In a small motor, the rear bearing is a bronze ball-shaped bush that must swivel to line itself up, yet never leave its seat.
- Bush: sphere of 11 mm, 7 mm long, on a 6 mm shaft. It sits on the mouth of a dome in the closed end of the steel can.
- Datum: the plane inside the can where the end's corner radius, 1.48 mm, begins. It is no ledge: an edge with play slides past it into the radius. The bush's centre lies 0.78 mm beyond it, towards the dome.
- The can's bore is 36.96 mm round with two flats 24.96 mm apart and corners of 1.7 mm. Its soft wall may be dented inwards after fitting.
- The winding turns 3.5 mm from the datum on the open side.
- Push on the bush: about 30 N, without locking it.
- Warm, with an oil film and vibration. 15,000 a year.

The push must survive vibration and small errors in depth, so the part has to be a spring, not a rigid ring. A dished plate of 0.46 mm spring steel does it in one piece and takes little depth.

Its outline follows the can's bore with 0.1 mm of play all round, 36.76 mm over the rounds and 24.76 mm over the flats. It can't turn. But with that play its edge would meet the corner radius only 0.5 mm past the datum, and there the push on the bush would be nearly three times too high. So the fitting tool needs a depth stop, which holds the plate level with the datum while the can's wall is dented in behind it. The bush then presses the plate against the dents, and they keep the depth.

The middle is dished from 9 mm radius up to a 10 mm hole, whose edge rides on the sphere. That circle on the bush lies 1.52 mm from the datum. The dish is only 1.22 mm high, so fitting bends it by 0.3 mm, which I estimate gives the 30 N; test it on first pieces. A ring of contact on a sphere still lets the bush swivel. Fitted, the plate stands about 2 mm high with its thickness, which leaves 1.5 mm to the winding.

Blanking, dishing and piercing are press strokes.

The model, in build123d:

```python
"""Bush retainer."""

import math
from build123d import *

CAN_D = 40
CAN_FLATS = 28
CAN_CORNER = 3.2
CAN_T = 1.52
CAN_END = 114
CAN_END_R = 3
DOME_D = 12.4
DOME_ROOT_R = 1.4
RETAINER_Z, RETAINER_T, RETAINER_CROWN_R, RETAINER_HOLE, RETAINER_SET = CAN_END - CAN_END_R, 0.46, 9, 10, 0.3  # it springs 0.3 on the rear bush, with about 30 N
REAR_BUSH = (6, 11, 7)
SEAT_R = DOME_ROOT_R + CAN_T  # the sphere seats on the mouth of the dome
REAR_BUSH_Z = CAN_END - CAN_T + SEAT_R - math.sqrt((REAR_BUSH[1] / 2 + SEAT_R) ** 2 - (DOME_D / 2 + DOME_ROOT_R) ** 2)
HOLDER_PLAY = 0.1


def turned(*points):
    """A solid of revolution about z through points (radius, z) or (radius, z, edge radius)."""
    with BuildPart() as body:
        with BuildSketch(Plane.XZ) as section:
            Polygon(*[p[:2] for p in points], align=None)
            for r, z, radius in (p for p in points if len(p) > 2):
                fillet(section.vertices().sort_by_distance((r, z, 0))[0], radius)
        revolve(axis=Axis.Z)
    return body.part


def flatted(diameter, flats, corner):
    """A circle with two flats across x: the section of the motor."""
    with BuildSketch() as section:
        Circle(diameter / 2)
        Rectangle(flats, 2 * diameter, mode=Mode.INTERSECT)
        fillet(section.vertices(), corner)
    return section.face()


BORE_SECTION = (CAN_D - 2 * CAN_T, CAN_FLATS - 2 * CAN_T, CAN_CORNER - CAN_T)
RETAINER_CROWN = RETAINER_Z - REAR_BUSH_Z + math.sqrt(REAR_BUSH[1] ** 2 - RETAINER_HOLE**2) / 2 - RETAINER_SET


def retainer_form(depth):
    """The solid under the retainer's hollow face (depth 0) or under its crowned one (depth RETAINER_T)."""
    rise = RETAINER_CROWN / (RETAINER_CROWN_R - RETAINER_HOLE / 2)
    foot, top = RETAINER_CROWN_R + depth * rise / 2, RETAINER_HOLE / 2 - 1
    return turned((0, -5), (CAN_D, -5), (CAN_D, depth), (foot, depth, 3 - depth), (top, depth + (foot - top) * rise), (0, depth + (foot - top) * rise))


HOLDER_SECTION = [size - 2 * HOLDER_PLAY for size in BORE_SECTION]

with BuildPart() as retainer:
    add(retainer_form(RETAINER_T))
    add(retainer_form(0), mode=Mode.SUBTRACT)
    with BuildSketch():
        add(flatted(*HOLDER_SECTION))
        Circle(RETAINER_HOLE / 2, mode=Mode.SUBTRACT)
    extrude(amount=2 * RETAINER_CROWN, mode=Mode.INTERSECT)

result = retainer.part
```
